This piece closes the left end of a bellows-covered linear module and anchors one end of the bellows.

Datum: the module's centre line and underside; the piece's inner face is x = 0.
- The base plate's top is at z = 20 and runs on beyond this end, so the piece stands above it.
- Two beams end at x = 0, between z = 20 and 42. Each has an M5 thread, 13 deep, at y = ±84, z = 31.
- Side covers end here too, with outer faces at y = ±94 and tops at z = 95.
- The bellows' cuff and its clamping bar are held by four M3 screws from inside, at y = ±32 and ±75, z = 93. They reach 5.5 mm into this piece.
- Tools on the carriage may sweep over the end at z = 110.
- Earth: the module has a 200 V motor, and its earth wire ends on a beam. This piece takes its earth from the beams through its fixing screws and hands it on to the clamping bar through the M3 screws, so screw seats and threads stay bare.
- Load: a few newtons from the bellows, and knocks in handling. Dust and chips outside.
- 300 a year.

Nothing here needs strength, but the M3 threads need depth and the end has to survive knocks. A 10 mm plate of 6061-T6 gives both. The M3 holes are tapped 6.5 mm deep from the inside and stay blind, so no chips enter from outside.

The plate is 188 mm wide, flush with the covers, and reaches from the base's top at 20 mm to 108 mm. That hides the covers' ends and leaves 2 mm under a passing tool.

Two M5 screws hold it to the beams. Their heads sit in counterbores 5.5 mm deep, below the outer face, where nothing can catch on them. All edges round both faces have a 0.5 mm chamfer for the fitters' hands.

It is milled from plate on both sides and anodised black. The floors of the two counterbores and the four M3 threads are masked and stay bare, because the anodised layer insulates and would cut the plate off from earth.

The model, in build123d:

```python
"""X left end plate."""

from dataclasses import dataclass
from typing import NamedTuple
from build123d import *

BASE_T = 20
END_T = 10
END_TOP = 108
END_SCREW_Z, END_SCREW_IN, END_SINK = 31, 10, 5.5  # height, distance from the side, counterbore
EDGE = 0.5  # chamfer on end plates, carriages and bracket; lead-in of bores
SHEET_T = 1
LEDGE_IN = 9.5
RAIL_IN = 29.5  # rail's axis from the beam's outer face
STRIP_SHORT = 1
RAIL_PITCH = 60
RAIL_END = 30
CARRIAGE_IN, STEP_IN = 13, 6.5  # top face and step from the unit's side
FLANGE_T = 10
MOTOR_AT = 94  # the motor's face from the screw's shoulder
MOTOR_L = 88
MOTOR_GAP = 4
NUT_FACE = -35
BUFFER_FACE = 7
TAIL_INSET = 12
BUFFER_H = 25
BUFFER_PLATE_T = 10
HOME_OFFSET = 60
FLAG_L = 44
FLAG_X = (NUT_FACE + BUFFER_FACE) / 2  # its middle, on the nut housing's side
SOCKET_Z, SOCKET_PANEL, SOCKET_RECESS, POWER_Y, ENCODER_Y, SWITCH_Y = 62, 3, 22, 73, 43, -45  # sockets in the right end plate
SOCKET_D = 16
OUTER_EARTH = (0, 31)  # y and z of a second earth screw, outside the right end plate
BAR_YS = (-68, 0, 68)
BAR_RISE = 4


@dataclass(frozen=True)
class Unit:
    """The sizes in which the two modules differ; x runs along the unit from its middle."""

    name: str
    at: tuple
    length: float
    width: float
    base: tuple  # from, to
    end_low: dict  # underside of each end plate
    cover_top: float
    cover_xs: tuple  # pairs of cover screws
    carriage: tuple  # its ends from the middle of the four blocks
    drawn: float  # where the blocks' middle stands
    stroke: float  # between the limit sensors
    folds: int
    fold_top: float
    end_bar_ys: tuple  # screws of the bellows bars on the end plates
    payload: float  # kg
    overtravel: float  # from limit sensor to buffer
    rail_from: float
    rail_holes: int
    beam_screws: tuple  # count, pitch
    strip_screws: tuple
    dowel_x: float
    mounts: int
    clip_xs: tuple
    relief_x: float

    place = property(lambda u: Location((u.at[0], u.at[1], 0), (0, 0, u.at[2])))
    inner = property(lambda u: u.length / 2 - END_T)  # inner face of an end plate
    wall = property(lambda u: u.width / 2 - SHEET_T)  # inner face of a cover
    rail_y = property(lambda u: u.wall - RAIL_IN)
    ledge_y = property(lambda u: u.wall - LEDGE_IN)
    rail_l = property(lambda u: (u.rail_holes - 1) * RAIL_PITCH + 2 * RAIL_END)
    rail_xs = property(lambda u: [u.rail_from + RAIL_END + k * RAIL_PITCH for k in range(u.rail_holes)])
    strip_half = property(lambda u: u.inner - STRIP_SHORT)
    top_half = property(lambda u: u.width / 2 - CARRIAGE_IN)
    step_half = property(lambda u: u.width / 2 - STEP_IN)
    bar_z = property(lambda u: u.fold_top + BAR_RISE)
    motor_x = property(lambda u: u.inner - MOTOR_GAP - MOTOR_L)
    datum = property(lambda u: u.motor_x - MOTOR_AT)  # the screw's shoulder at the fixed bearings
    right_stop = property(lambda u: u.datum - BUFFER_PLATE_T - BUFFER_H - BUFFER_FACE)
    left_stop = property(lambda u: u.right_stop - u.stroke - 2 * u.overtravel)
    support_x = property(lambda u: u.left_stop + NUT_FACE - FLANGE_T - BUFFER_H)  # face of the support block
    thread_l = property(lambda u: u.datum - u.support_x + TAIL_INSET)
    left_limit = property(lambda u: u.left_stop + u.overtravel + FLAG_X - FLAG_L / 2)
    sensor_xs = property(lambda u: (u.left_limit, u.left_limit + HOME_OFFSET, u.left_limit + u.stroke + FLAG_L))
    cuff_ys = property(lambda u: (u.end_bar_ys, BAR_YS, BAR_YS, u.end_bar_ys))  # screws of the bellows' four cuffs, from the left
    gaps = property(lambda u: ((-u.inner, u.drawn + u.carriage[0]), (u.drawn + u.carriage[1], u.inner)))  # closed by the bellows


LEFT, RIGHT = -1, 1
SIDES = (-1, 1)
X_KG = 30
TOOL_KG = 30
X = Unit("X", at=(0, 0, 0), length=800, width=188, base=(-550, 390), end_low={LEFT: BASE_T, RIGHT: 0}, cover_top=95, cover_xs=(-361, -115, 131, 377),
         carriage=(-90, 140), drawn=-31, stroke=330, folds=36, fold_top=89, end_bar_ys=(-75, -32, 32, 75), payload=TOOL_KG, overtravel=20,
         rail_from=-335, rail_holes=10, beam_screws=(6, 130), strip_screws=(4, 170), dowel_x=290, mounts=4, clip_xs=(-100, 10, 120), relief_x=335)
Y = Unit("Y", at=(131, 600, -2), length=1110, width=176, base=(-545, 545), end_low={LEFT: 0, RIGHT: 0}, cover_top=105, cover_xs=(-530, -434, -191, 52, 295, 538),
         carriage=(-88, 88), drawn=-113, stroke=630, folds=35, fold_top=95, end_bar_ys=BAR_YS, payload=X_KG + TOOL_KG, overtravel=30,
         rail_from=-485, rail_holes=15, beam_screws=(8, 140), strip_screws=(5, 230), dowel_x=400, mounts=6, clip_xs=(-240, -70, 100, 270), relief_x=465)
PITCH = {3: 0.5, 4: 0.7, 5: 0.8, 6: 1, 8: 1.25, 10: 1.5}
CORE = {3: 2.5, 4: 3.3, 5: 4.2, 6: 5, 8: 6.8, 10: 8.5}
CLEARANCE = {3: 3.4, 4: 4.5, 5: 5.5, 6: 6.6, 10: 11}
COUNTERBORE = {5: 9.5, 6: 11, 10: 17}
DOWN = (0, 0, -1)
TOP = (Align.CENTER, Align.CENTER, Align.MAX)


class Holes(NamedTuple):
    """Like holes that start at the points `at` and run along `way`."""

    kind: str
    d: float
    depth: float
    at: list
    way: tuple
    through: bool = False
    pilot: float = 0  # drill under a tap or reamer, and its depth
    pilot_depth: float = 0
    head: float = 0  # counterbore, and its depth
    sink: float = 0
    lead: float = 0  # lead-in chamfer


def tapped(m, depth, at, way=DOWN, through=False):
    return Holes("tap", m, depth, at, way, through, CORE[m], depth if through else depth + 3 * PITCH[m])


def clear(m, depth, at, way=DOWN, sink=0):
    return Holes("drill", CLEARANCE[m], depth, at, way, True, head=COUNTERBORE[m] if sink else 0, sink=sink)


def milled(d, depth, at, way, through=False):
    return Holes("mill", d, depth, at, way, through)


def seats(holes, grip=0):
    """Where the heads of the screws bear: in the counterbore, or on a piece `grip` thick that lies over the hole."""
    way = Vector(holes.way)
    return [Plane(Vector(p) + way * (holes.sink - grip), z_dir=-way).location for p in holes.at]


def cut_holes(table):
    """Takes a table of holes out of the piece that is being built."""
    for h in table.values():
        with Locations(*seats(h, h.sink)):
            Cylinder(h.d / 2, h.depth, align=TOP, mode=Mode.SUBTRACT)
            if h.pilot_depth > h.depth:
                Cylinder(h.pilot / 2, h.pilot_depth, align=TOP, mode=Mode.SUBTRACT)
            if h.sink:
                Cylinder(h.head / 2, h.sink, align=TOP, mode=Mode.SUBTRACT)
            if h.lead:
                Cone(h.d / 2, h.d / 2 + h.lead, h.lead, align=TOP, mode=Mode.SUBTRACT)


def end_screw_y(u):
    return u.width / 2 - END_SCREW_IN


def end_plate_holes(u, end):
    """The plate's inner face lies on x = 0."""
    out, inward = (end, 0, 0), (-end, 0, 0)
    ys = [s * end_screw_y(u) for s in SIDES] + [0] * (u is Y and end == LEFT)
    holes = {
        "fixing": clear(5, END_T, [(end * END_T, y, END_SCREW_Z) for y in ys], inward, END_SINK),
        "bellows screws": tapped(3, 6.5, [(0, y, u.bar_z) for y in u.end_bar_ys], out),
    }
    if end == RIGHT:
        at = [(0, y, SOCKET_Z) for y in socket_ys(u)]
        holes["socket recesses"] = milled(SOCKET_RECESS, END_T - SOCKET_PANEL, at, out)  # thin the plate to the M12 sockets' clamping length
        holes["sockets"] = milled(SOCKET_D + 0.2, END_T, at, out, through=True)
        holes["earth screw"] = tapped(4, END_T, [(END_T, *OUTER_EARTH)], inward, through=True)
    return holes


def socket_ys(u):
    return [POWER_Y, ENCODER_Y] + [SWITCH_Y] * (u is Y)


u = X
end = LEFT

with BuildPart() as plate:
    with Locations((end * END_T / 2, 0, END_TOP)):
        Box(END_T, u.width, END_TOP - u.end_low[end], align=TOP)
    chamfer(plate.edges().filter_by(Axis.X, reverse=True), EDGE)
    cut_holes(end_plate_holes(u, end))

result = plate.part
```
